At the rear of a round robot base, this part holds two brass contact strips, 80 × 9 × 3 mm, lying level one above the other 24 mm apart, with their backs 272 mm from the base's axis; each has two M3 screws 56 mm apart, which run in sleeves 6 mm outside and 12 mm long, and a 10 × 12 mm infrared receiver looks out midway between the strips. It sits on a steel ring of 264 mm outer radius and 2 mm wall, which has a window 84 wide and 35 high behind the strips, and M4 rivet nuts at the same height, 11.5° to each side, with heads 9 mm across and 1 mm high. Covers above and below leave a gap 37 mm high, a rubber band ends 14° to each side, and the robot presses the strips on its dock with up to 95 N at 24 V and 5 A; 40 a year.

It has to insulate, fit a curved ring behind and give a flat bed in front. Powder-printed PA12 does all three in one piece without a tool.

The back follows the ring's 264 mm radius. In front, a flat pad of 82.5 × 34 mm carries the strips over their full length and leaves 15 mm between them. The pad also reaches through the window, up to 4 mm deep in the middle, with 0.75 mm to spare at the ends and 0.5 mm above and below.

The sleeves pass right through 12 mm of nylon. Screw, sleeve and strip clamp metal on metal, so the plastic can't creep and loosen a joint that carries current.

The block is 126 mm wide, which leaves room for a screw ear at each end. Each ear has 4 mm under the sunk screw head and an 11 mm pocket over the rivet nut's head. At 36 mm high, the block leaves 0.5 mm to each cover.

The part in build123d (millimetres):

```python
"""Charging block. Carries the two strips through the ring's rear window; z points outward from the base's axis."""

from build123d import *

BOND = 0.1  # glue line
RING_R = 264
CHARGE_BLOCK = (126, 36)
CHARGE_WINDOW = (84, 35)
CHARGE_PITCH = 24
CHARGE_STUDS = 56
CHARGE_SCREWS = 11.5
CHARGE_FACE, CHARGE_EAR, CHARGE_DEEP, SLEEVE_D, RECEIVER_D = 272, 5, 12, 6, 10
CLEAR = {3: 3.4, 4: 4.5, 5: 5.5, 6: 6.6, 8: 9}
RIVET_HEAD = (9, 1)
LOW = (Align.CENTER, Align.CENTER, Align.MIN)
HIGH = (Align.CENTER, Align.CENTER, Align.MAX)


def grid(centre, pitch):
    """The four corners of a hole pattern."""
    return [(centre[0] + s * pitch[0] / 2, centre[1] + t * pitch[1] / 2) for s in (-1, 1) for t in (-1, 1)]


STRIP_SCREWS = grid((0, 0), (CHARGE_STUDS, CHARGE_PITCH))

with BuildPart() as block:
    with Locations((0, 0, CHARGE_FACE)):
        Box(*CHARGE_BLOCK, 20, align=HIGH)
    Cylinder(RING_R, 2 * CHARGE_BLOCK[1], rotation=(90, 0, 0), mode=Mode.SUBTRACT)
    Cylinder(CHARGE_FACE + 1, 2 * CHARGE_BLOCK[1], rotation=(90, 0, 0), mode=Mode.INTERSECT)
    with BuildSketch(Plane.XY.offset(CHARGE_FACE - CHARGE_DEEP)):
        RectangleRounded(CHARGE_WINDOW[0] - 1.5, CHARGE_WINDOW[1] - 1, 3)
    extrude(amount=CHARGE_DEEP)
    with BuildSketch(Plane.XY.offset(CHARGE_FACE)):
        Circle(RECEIVER_D / 2 + BOND)
        with Locations(*STRIP_SCREWS):
            Circle(SLEEVE_D / 2 + BOND)  # brass sleeves take the screws' load and the current
    extrude(amount=CHARGE_DEEP, both=True, mode=Mode.SUBTRACT)
    with Locations(*[Rot(0, s * CHARGE_SCREWS, 0) * Pos(0, 0, RING_R + CHARGE_EAR) for s in (-1, 1)]):
        Cylinder(CLEAR[4] / 2, 20, mode=Mode.SUBTRACT)
        Cylinder(4.5, 10, align=LOW, mode=Mode.SUBTRACT)
        with Locations((0, 0, RIVET_HEAD[1] - CHARGE_EAR)):
            Cylinder(RIVET_HEAD[0] / 2 + 1, 3, align=HIGH, mode=Mode.SUBTRACT)  # seat on the rivet nut's head

result = block.part
```
